Along one side of a wafer robot's base, a carriage plate moves in a slot, and this cover closes the space outside it. Measure from the base's middle plane, the swivel axis and the base plate's underside. The plate's outer face runs at 82.5 mm; its screw heads stand out to 86.5 mm, 56 to 64 mm high, and travel 250.5 mm each way from the axis; the plate's own ends travel 252 mm. Below, a sheet wall has its inner face at 77 mm and its top edge 29 mm high; two M3 screws come through it from outside, 24.5 mm high, 88 mm behind the axis and 127 mm ahead. A motor housing, 43 mm high, fills the side from 117 mm behind the axis to the rear. At the front end two moving 2 mm leads pass about 70 mm from the middle plane. From 182 mm ahead of the axis an upright moves forward past the cover, its inner face 96 mm from the middle plane; its foot runs in under the cover, 25.5 mm high, and the screw of a cable clip on it stands up to 28.7 mm. The cover must stay within 280 mm of the axis and wipe clean; 300 a year.

A long, unloaded cover that must wipe clean suits 1 mm stainless steel 304, laser-cut, bent and polished.

The outer face stands 94 mm from the middle plane, so its inside clears the moving screw heads by 93 − 86.5 = 6.5 mm. Its outside clears the moving upright by 96 − 94 = 2 mm. At the top, 67.5 mm high, a flange turns in to 84 mm and leaves a slot of 1.5 mm beside the carriage plate. At the bottom, 30 mm high, another flange runs in 1 mm over the wall below and 30 − 28.7 = 1.3 mm over the clip's screw on the upright's foot, and an 11 mm lip drops behind that wall. Two clinch nuts in the lip take the screws, so the cover needs no access from inside.

Over the motor housing the face starts 44 mm high, 1 mm above the housing. The end walls lean outward toward the slot, which follows the base's round end and lets the last screw heads pass with 0.5 mm to spare, and the plate's ends with 0.6 mm. They stop 79.5 mm from the middle plane, clear of the two leads at the front.

CAD program (CadQuery, mm):

```python
"""Near upper cover.

x runs ahead from the swivel axis, and y = 0 is the base's middle plane, with this cover at -y. The base plate's underside is at z = 130.
"""

import math
import cadquery as cq

SHEET = 1
BEND_R = 1
SEAM = 1.2  # a wall ends this far inside the outer face of its neighbour
BASE_HALF = 77
BULGE_Y, BULGE_LOW, BULGE_TOP, BULGE_END, SLOT_Y = 94, 160, 197.5, 249, 84
Z_COVER_SCREW = 154.5
COVER_SCREW_X = (-88, 127)
HOUSING_TOP = 173
HOUSING_FRONT = -117

OUTER_R = BEND_R + SHEET
CORNER_GAP = BEND_R + 1.5 * SHEET  # a bend stops this far short of a box corner


def bend(plane, origin, hinge, start, turn, length):
    """A bend of the sheet about a hinge point in the plane, from the start angle through the turn."""
    def at(r, angle):
        a = math.radians(angle)
        return hinge[0] + r * math.cos(a), hinge[1] + r * math.sin(a)

    middle, end = start + turn / 2, start + turn
    return (
        cq.Workplane(plane, origin=origin)
        .moveTo(*at(OUTER_R, start))
        .threePointArc(at(OUTER_R, middle), at(OUTER_R, end))
        .lineTo(*at(BEND_R, end))
        .threePointArc(at(BEND_R, middle), at(BEND_R, start))
        .close()
        .extrude(length)
    )


y, lip_y, notch = -BULGE_Y, -BASE_HALF, HOUSING_FRONT + 1
fold_y = y + OUTER_R  # the top and bottom flanges are flat from here
bend_end = BULGE_END - CORNER_GAP
lip_end = COVER_SCREW_X[1] + 6

# The end walls lean outward
nose = (6, 14.5)
nose_length = math.hypot(*nose)
ux, uy = nose[0] / nose_length, nose[1] / nose_length
nose_angle = math.degrees(math.atan2(uy, ux))
setback = OUTER_R * math.tan(math.radians(nose_angle / 2))
face_end = BULGE_END - setback

# Outer face
cover = (
    cq.Workplane("XZ", origin=(0, y, 0))
    .polyline([
        (-face_end, HOUSING_TOP + 1),
        (notch, HOUSING_TOP + 1),
        (notch, BULGE_LOW + OUTER_R),
        (face_end, BULGE_LOW + OUTER_R),
        (face_end, BULGE_TOP - OUTER_R),
        (-face_end, BULGE_TOP - OUTER_R),
    ])
    .close()
    .extrude(-SHEET)
)

# Top flange
top_x = BULGE_END + 4 * OUTER_R / (BULGE_Y - SLOT_Y)
top = (
    cq.Workplane("XY", origin=(0, 0, BULGE_TOP - SHEET))
    .polyline([(-top_x, fold_y), (top_x, fold_y), (BULGE_END + 4, -SLOT_Y), (-BULGE_END - 4, -SLOT_Y)])
    .close()
    .extrude(SHEET)
)
cover = cover.union(bend("YZ", (-bend_end, 0, 0), (fold_y, BULGE_TOP - OUTER_R), 180, -90, 2 * bend_end)).union(top)

# Bottom flange, with a relief slot at the end of the lip's bend
under_x = BULGE_END + 7 * OUTER_R / (BULGE_Y - BASE_HALF)
under = (
    cq.Workplane("XY", origin=(0, 0, BULGE_LOW))
    .polyline([
        (notch, fold_y),
        (under_x, fold_y),
        (BULGE_END + 7, lip_y),
        (lip_end + SHEET, lip_y),
        (lip_end + SHEET, lip_y - BEND_R - SHEET),
        (lip_end, lip_y - BEND_R - SHEET),
        (lip_end, lip_y - BEND_R),
        (notch, lip_y - BEND_R),
    ])
    .close()
    .extrude(SHEET)
)
cover = cover.union(bend("YZ", (notch, 0, 0), (fold_y, BULGE_LOW + OUTER_R), 180, 90, bend_end - notch)).union(under)

# Screw lip
lip = (
    cq.Workplane("XZ", origin=(0, lip_y, 0))
    .polyline([
        (notch, BULGE_LOW - 11),
        (lip_end, BULGE_LOW - 11),
        (lip_end, BULGE_LOW - BEND_R),
        (notch, BULGE_LOW - BEND_R),
    ])
    .close()
    .pushPoints([(x, Z_COVER_SCREW) for x in COVER_SCREW_X])
    .circle(4.2 / 2)  # for clinch nuts
    .extrude(-SHEET)
)
cover = cover.union(bend("YZ", (notch, 0, 0), (lip_y - BEND_R, BULGE_LOW - BEND_R), 90, -90, lip_end - notch)).union(lip)

# End walls
wall_top = BULGE_TOP - SEAM
for s, low, bend_low in (
    (1, BULGE_LOW + SEAM, BULGE_LOW + SEAM + CORNER_GAP),
    (-1, HOUSING_TOP + 1, HOUSING_TOP + 1),
):  # the ends follow the base's curve
    root = (BULGE_END + ux * setback, y + uy * setback)
    tip = (BULGE_END + nose[0], y + nose[1])
    outline = [root, tip, (tip[0] - uy * SHEET, tip[1] + ux * SHEET), (root[0] - uy * SHEET, root[1] + ux * SHEET)]
    wall = (
        cq.Workplane("XY", origin=(0, 0, low))
        .polyline([(s * px, py) for px, py in outline])
        .close()
        .extrude(wall_top - low)
    )
    corner = bend("XY", (0, 0, bend_low), (s * face_end, fold_y), 270, s * nose_angle, wall_top - CORNER_GAP - bend_low)
    cover = cover.union(corner).union(wall)

result = cover
```
